At the top of a small screw lift, one plate holds the motor and the upper ends of the guide rods. x and y are the spray head's own axes, z is height.

1. It lies on a welded aluminium frame at z = 262, x 102 to 202, y -60 to 128. Tabs come up from the frame: 4 mm thick at y = 124 to 128, x 135 to 170; and 3 mm thick at x = 199 to 202, y -50 to -25 and 65 to 95.
2. NEMA 23 motor on top at (158, 0): pilot 38.1, M4 screws on a 47.14 square.
3. Two 10 mm rods at (158, ±45) end at z = 267. They must be parallel to the motor's screw.
4. Two M4 stop posts hang below at (158, ±28); the hood rests flat on top.
5. Hood screws: M4 at x = 118 and 186, y = -46 and 108.
6. A 16 mm grommet hole at (180, 72).
7. The lift pushes with 600 N at most.

Position matters more than strength here. The plate is a 6 mm 5052 blank, laser-cut with notches for the frame's tabs, 0.1 mm free at each end, and welded on. Only then are the pilot bore (38.15), the two rod seats (10.05) and the threads machined in one set-up, so welding cannot pull their places out of line. The screw's angle, though, comes from the face under the motor, and the rods' angle also from their screw holes at the foot of the frame. So that face is set square to the spindle before boring, and the lower holes are drilled in line with the rod seats in the same set-up.

Six millimetres gives the motor's and the hood's M4 screws one and a half diameters of thread, so the motor needs no nuts underneath. It also gives the rods 5 mm of seat. The 600 N acts 41 mm from the frame's upright sheet: 600 x 41 / (188 x 6² / 6) = 22 MPa.

The stop posts' screws are countersunk, because motor and hood lie flat on the plate over them. Small chamfers at the pilot and rod seats lead the parts in.

The model, in OpenSCAD:

```openscad
// Motor plate.

$fn = 96;

SKIN = 2;
PLATE = 3;
HEAVY = 4;
CLEAR = [[3, 3.4], [4, 4.5], [5, 5.5], [6, 6.6], [8, 9]];
LEAD_HOLE = 16;
TAB_PLAY = 0.1;  // at each side of a welded tab
HOOD_HALF = 128;
HOOD_TOP = 270;
FRAME_BACK = 102;
FRAME_FRONT = 202;
FRAME_REACH = -60;
FRAME_TOP = HOOD_TOP - SKIN;
MOTOR_PLATE_T = 6;
FRAME_ROOF = FRAME_TOP - MOTOR_PLATE_T;
// they locate the motor plate for welding
GUSSET_TABS = [[-50, -25], [65, 95]];
WEB_TAB = [135, 170];
HOOD_SCREWS = [for (x = [118, 186], y = [-46, 108]) [x, y]];
MOTOR_PORT = [180, 72];
LIFT_X = 158;
MOTOR_HOLES = 47.14;
MOTOR_PILOT = 38.1;
ROD_D = 10;
ROD_Y = 45;
POST_Y = 28;  // two posts under the motor plate are the upper stop
SIDES = [-1, 1];
eps = 0.01;

// The four corners of a hole pattern.
function grid(centre, spacing) =
    [for (i = SIDES, j = SIDES) centre + [i * spacing[0] / 2, j * spacing[1] / 2]];

ROD_PLACES = [for (s = SIDES) [LIFT_X, s * ROD_Y]];
MOTOR_SCREWS = grid([LIFT_X, 0], [MOTOR_HOLES, MOTOR_HOLES]);
POSTS_AT = [for (s = SIDES) [LIFT_X, s * POST_Y]];
GUSSET_X = FRAME_FRONT - PLATE;
ROD_SEAT = ROD_D + 0.05;
PILOT_SEAT = MOTOR_PILOT + 0.05;

// Plain holes through the plate.
module holes(d, points) {
    for (p = points)
        translate([p[0], p[1], FRAME_ROOF - eps])
            cylinder(d = d, h = MOTOR_PLATE_T + 2 * eps);
}

// A 45 degree chamfer at the upper mouth of holes.
module lead_in(d, points, size = 0.5) {
    for (p = points)
        translate([p[0], p[1], FRAME_TOP - size - eps])
            cylinder(r1 = d / 2 - eps, r2 = d / 2 + size + eps, h = size + 2 * eps);
}

// Clearance holes for ISO 10642 screws.
module countersunk(size, points) {
    clear = lookup(size, CLEAR);
    holes(clear, points);
    lead_in(clear, points, (2.24 * size - clear) / 2);
}

// A box between two limits on each axis.
module block(x, y, z) {
    translate([x[0], y[0], z[0]])
        cube([x[1] - x[0], y[1] - y[0], z[1] - z[0]]);
}

module gusset_notches(z0, z1) {
    for (tab = GUSSET_TABS)
        block([GUSSET_X, FRAME_FRONT + eps], [tab[0] - TAB_PLAY, tab[1] + TAB_PLAY], [z0 - eps, z1 + eps]);
}

difference() {
    block([FRAME_BACK, FRAME_FRONT], [FRAME_REACH, HOOD_HALF], [FRAME_ROOF, FRAME_TOP]);
    block([WEB_TAB[0] - TAB_PLAY, WEB_TAB[1] + TAB_PLAY],
          [HOOD_HALF - HEAVY, HOOD_HALF + eps],
          [FRAME_ROOF - eps, FRAME_TOP + eps]);
    gusset_notches(FRAME_ROOF, FRAME_TOP);
    for (seat = [[PILOT_SEAT, [[LIFT_X, 0]]], [ROD_SEAT, ROD_PLACES]]) {
        holes(seat[0], seat[1]);
        lead_in(seat[0], seat[1], 0.3);
    }
    holes(LEAD_HOLE, [MOTOR_PORT]);
    holes(4, concat(MOTOR_SCREWS, HOOD_SCREWS));
    countersunk(4, POSTS_AT);
}
```
